The dry lower end of a buoy's spar needs a closure that also carries a stem with a damping plate below it.

- Datum: spar axis and the closure's underside.
- Above: a flat flange and gasket, 343 mm across, with eight M20 bolts on 298.5 mm.
- Below: a steel ring on the same bolts, 221.5 mm bore.
- The stem's foot is 114 mm across. An M20 bolt from inside holds it on the axis, and two 8 mm dowels at x = ±44 locate it; they sit 10.5 mm deep.
- Inside the steel ring there must also be room for two 47.6 mm zinc anodes on M6 bolts and an M12 × 1.5 drain plug.
- Loads: 800 N up and down on the stem, and 0.4 bar of sea water from below.
- No leaks. One a year.

Every hole through this plate is a possible leak, so only the centre bolt, the drain and the flange bolts go through. The anode threads and dowel holes are blind, from below. That sets the thickness: an M6 hole with its drill point is 15 mm deep, and a 19.05 mm plate leaves 4 mm of metal above it. For 0.4 bar and 800 N alone, less would do.

Anodes and drain sit on an 84 mm radius. An anode then clears the stem's foot by 3.2 mm and the steel ring by 2.9.

The disc is laser-cut from 6061 plate, then drilled, tapped and reamed for the dowels. The anode threads stay bare, because the zinc only protects the plate through metal contact.

CAD program (build123d, mm):

```python
"""Bottom cap."""

import math
from build123d import *

FLANGE_D = 343
FLANGE_PCD, FLANGE_HOLE, FLANGE_BOLTS = 298.5, 22, 8
FLANGE_ANGLES = [(k + 0.5) * 360 / FLANGE_BOLTS for k in range(FLANGE_BOLTS)]
CAP_T, CAP_HOLE = 19.05, 20.5
CAP_FITTING_R = 84
ANODE_THREAD = 11
BUNG_D = 12
DOWEL_R = 44
DOWEL_D = 8
DOWEL_HOLE_L = 11.5
DOWEL_FIT = 0.02
PITCH = {4: 0.7, 5: 0.8, 6: 1, 8: 1.25, 10: 1.5, 12: 1.75, 16: 2, 20: 2.5}
TAP_DRILL = {4: 3.3, 5: 4.2, 6: 5, 8: 6.8, 10: 8.5, 12: 10.2, 16: 14}
DRILL_POINT = 0.3  # length of a drill's point, in diameters
FLIP = Rot(180, 0, 0)


def polar(r, angle):
    return r * math.cos(math.radians(angle)), r * math.sin(math.radians(angle))


FLANGE_POINTS = [polar(FLANGE_PCD / 2, a) for a in FLANGE_ANGLES]
ANODE_POINTS, BUNG_POINT = [(0, k * CAP_FITTING_R) for k in (-1, 1)], (CAP_FITTING_R, 0)
DOWEL_POINTS = [(k * DOWEL_R, 0) for k in (-1, 1)]


def turned(*profile):
    """A body of revolution about z, from its half section (r, z)."""
    with BuildPart() as part:
        with BuildSketch(Plane.XZ):
            Polygon(*profile, align=None)
        revolve(axis=Axis.Z)
    return part.part


def drilled_disc(outside, bore, thickness, points, hole):
    with BuildPart() as part:
        with BuildSketch():
            Circle(outside / 2)
            if bore:
                Circle(bore / 2, mode=Mode.SUBTRACT)
            with Locations(*points):
                Circle(hole / 2, mode=Mode.SUBTRACT)
        extrude(amount=thickness)
    return part.part


def drilled_hole(d, depth):
    """The room of a blind hole under z = 0, with the drill's point."""
    return turned((0, 0), (d / 2, 0), (d / 2, -depth), (0, -depth - DRILL_POINT * d))


def drill_depth(d, thread):
    return thread + 2.5 * PITCH[d]


def tapped_hole(d, thread, core=None, depth=None, point=DRILL_POINT):
    """The room of a blind tapped hole under z = 0."""
    core, depth = core or TAP_DRILL[d], depth or drill_depth(d, thread)
    return turned((0, 0), (d / 2, 0), (d / 2, -thread), (core / 2, -thread), (core / 2, -depth), (0, -depth - point * core))


with BuildPart() as part:
    add(drilled_disc(FLANGE_D, CAP_HOLE, CAP_T, FLANGE_POINTS, FLANGE_HOLE))
    with Locations(BUNG_POINT):
        Hole(BUNG_D / 2)
    for points, room in ((ANODE_POINTS, tapped_hole(6, ANODE_THREAD)), (DOWEL_POINTS, drilled_hole(DOWEL_D - DOWEL_FIT, DOWEL_HOLE_L))):
        with Locations(*(Pos(x, y) * FLIP for x, y in points)):
            add(room, mode=Mode.SUBTRACT)

result = part.part
```
